- Keeps rain out of a drone's electronics bay where leads pass from wing to body.
- It fills the gap between an upright plywood wall on the wing, at y = -181.2, and the front wall of a removable hatch, at y = -182.6. The hatch comes down from above and must close by hand.
- Datum for heights: the wing's chord plane, z = 0, on the centre line; mm throughout.
- The body's back there is an arch, about 24 high and 145 wide at z = 0.
- Four plugs pass through: two of 22 × 10.5 centred at (±13.5, 9.5), two of 14 × 7 at (±35, 7). They are pulled for service with the hatch off.
- Showers, -20 to 40 °C.
- 120 a year.

The gap is 1.4 mm and its two walls won't be perfectly parallel, so the seal has to be soft. Foam sheet of 2 mm is squeezed by 30%, enough to take up some error while the hatch still closes by hand. It is cut flat by laser, so the outline needs no die. The foam must be closed-cell EPDM: open cells would let rain through at this squeeze, and neoprene or PVC gives off hydrogen chloride under the laser.

It is bonded to the wing's wall, where the descending hatch can't carry it away. The outer edge follows the body's arch, 1.8 mm inside its surface, and stays clear of the hatch's skin.

One opening serves all four plugs, since separate holes would leave thin strips that tear when a plug is pulled. It is 88 mm wide and open below. Its top slopes from z = 11.5 at the sides to 16.2 over the taller middle plugs, which leaves them about 1.5 mm and keeps over 4 mm of foam above.

The part in FreeCAD (millimetres):

```python
"""Plug gasket. On the wing's plywood wall, round the plugs; the hatch's front wall squeezes it by 30%. Drawn unsqueezed, with y = 0 on the plywood's face, which is at y = -181.2 on the drone; z = 0 is the chord plane"""

import math
import FreeCAD as App
import Part
from FreeCAD import Vector

POD_Z = 255  # the axis of the pod, the drone's body, over the floor
WING_Z = POD_Z + 31
POD_WALL = 1.0
POD_ROWS = [  # y, half width, height, depth, fullness above and below
    (548, 90, 48, 82, 2.7, 2.4), (335, 92, 51, 84, 3.0, 2.5), (250, 95, 56, 89, 3.2, 2.6), (140, 95, 60, 91, 3.2, 2.7),
    (0, 92, 60, 91, 2.6, 2.8), (-120, 87, 58, 88, 2.2, 2.8), (-230, 82, 53, 82, 2.3, 2.8), (-330, 74, 47, 73, 2.4, 2.6),
    (-410, 63, 40, 61, 2.4, 2.4), (-470, 49, 34, 46, 2.2, 2.2), (-520, 35, 30, 33, 2, 2), (-575, 25, 25, 25, 2, 2),
]
HUMP_REAR = -182
PLUG_ARCH = [(44, -20), (44, 11.5), (26, 16.2)]  # half the way for the wing's plugs through the avionics hatch's front wall, from the chord plane
PLUG_GASKET = 2


def spline(points, start, end):
    """A smooth cubic curve through points, one unit of parameter apart, with the given derivatives at its ends."""
    last = len(points) - 1
    factors, slopes = [0.0], [start]
    for k in range(1, last):
        factors.append(1 / (4 - factors[-1]))
        slopes.append(((points[k + 1] - points[k - 1]) * 3 - slopes[-1]) * factors[-1])
    slopes.append(end)
    for k in range(last - 1, 0, -1):
        slopes[k] = slopes[k] - slopes[k + 1] * factors[k]
    poles = [points[0], points[0] + start * (1 / 3)]
    for k in range(1, last):
        poles.append(points[k] * 2 - points[k + 1] + (slopes[k] * 2 + slopes[k + 1]) * (1 / 3))
    poles += [points[-1] - end * (1 / 3), points[-1]]
    curve = Part.BSplineCurve()
    curve.buildFromPolesMultsKnots(poles, [4] + [1] * (last - 1) + [4], [float(k) for k in range(last + 1)], False, 3)
    return curve


def ring(half, above, fullness, slope, z):
    """The upper half of a section across Y, its axis at z: widest at the axis, leaning in from there by the draft; it reaches a little below the axis."""
    mid = -0.3
    high = above - mid
    lean = min(slope * high, 0.6 * half)
    fine = []
    for k in range(401):
        t = k * math.pi / 400
        r = abs(math.sin(t)) ** (2 / fullness) if 0 < k < 400 else 0
        x = (half - lean * r) * math.copysign(abs(math.cos(t)) ** (2 / fullness), math.cos(t))
        fine.append(Vector(x, 0, z + mid + high * r))
    run = [0.0]
    for a, b in zip(fine, fine[1:]):
        run.append(run[-1] + (b - a).Length)
    points = [fine[0]]
    for k in range(1, 12):
        s = run[-1] * k / 12
        i = max(j for j, length in enumerate(run) if length <= s)
        points.append(fine[i] + (fine[i + 1] - fine[i]) * ((s - run[i]) / (run[i + 1] - run[i])))
    points.append(fine[-1])
    step = run[-1] / 12 / math.hypot(lean, high)
    curve = spline(points, Vector(-lean * step, 0, high * step), Vector(-lean * step, 0, -high * step))
    return Part.Wire([curve.toShape(), Part.makeLine(points[-1], points[0])])


def pod_row(y, wall=0.0):
    """The pod's row at y, on curves that pass through the given ones without overshoot; with wall, that of the room inside it."""
    last = len(POD_ROWS) - 1
    rows = []
    for k, r in enumerate(POD_ROWS):
        a, b = POD_ROWS[max(k - 1, 0)], POD_ROWS[min(k + 1, last)]
        sizes = [r[i] - wall * math.hypot(1, (b[i] - a[i]) / (b[0] - a[0])) for i in (1, 2, 3)]
        rows.append((r[0], *sizes, *r[4:]))
    rates = [[(v - u) / (b[0] - a[0]) for u, v in zip(a, b)] for a, b in zip(rows, rows[1:])]
    slopes = [rates[0], *([2 * p * q / (p + q) if p * q > 0 else 0 for p, q in zip(a, b)] for a, b in zip(rates, rates[1:])), rates[-1]]
    k = 0
    while k < last - 1 and y < rows[k + 1][0]:
        k += 1
    h = rows[k + 1][0] - rows[k][0]
    t = (y - rows[k][0]) / h
    return [
        (1 + 2 * t) * (1 - t) ** 2 * a + t * (1 - t) ** 2 * h * p + t * t * (3 - 2 * t) * b + t * t * (t - 1) * h * q
        for a, b, p, q in zip(rows[k], rows[k + 1], slopes[k], slopes[k + 1])
    ]


def both_sides(points):
    """A half outline, x > 0, and its mirror image."""
    return [*points, *((-x, y) for x, y in points[::-1])]


def plug_arch():
    points = [Vector(x, 0, z) for x, z in both_sides(PLUG_ARCH)]
    return Part.Face(Part.makePolygon(points + points[:1]))


_, half, above, _, fullness, _ = pod_row(HUMP_REAR, POD_WALL + 0.8)
outline = ring(half, above, fullness, math.tan(math.radians(2)), POD_Z - WING_Z)
thickness = Vector(0, -PLUG_GASKET, 0)

gasket = Part.Face(outline).extrude(thickness)
gasket = gasket.common(Part.makeBox(240, PLUG_GASKET, 60, Vector(-120, -PLUG_GASKET, 0)))
gasket = gasket.cut(plug_arch().extrude(thickness))

result = gasket.removeSplitter()
Part.show(result)
```
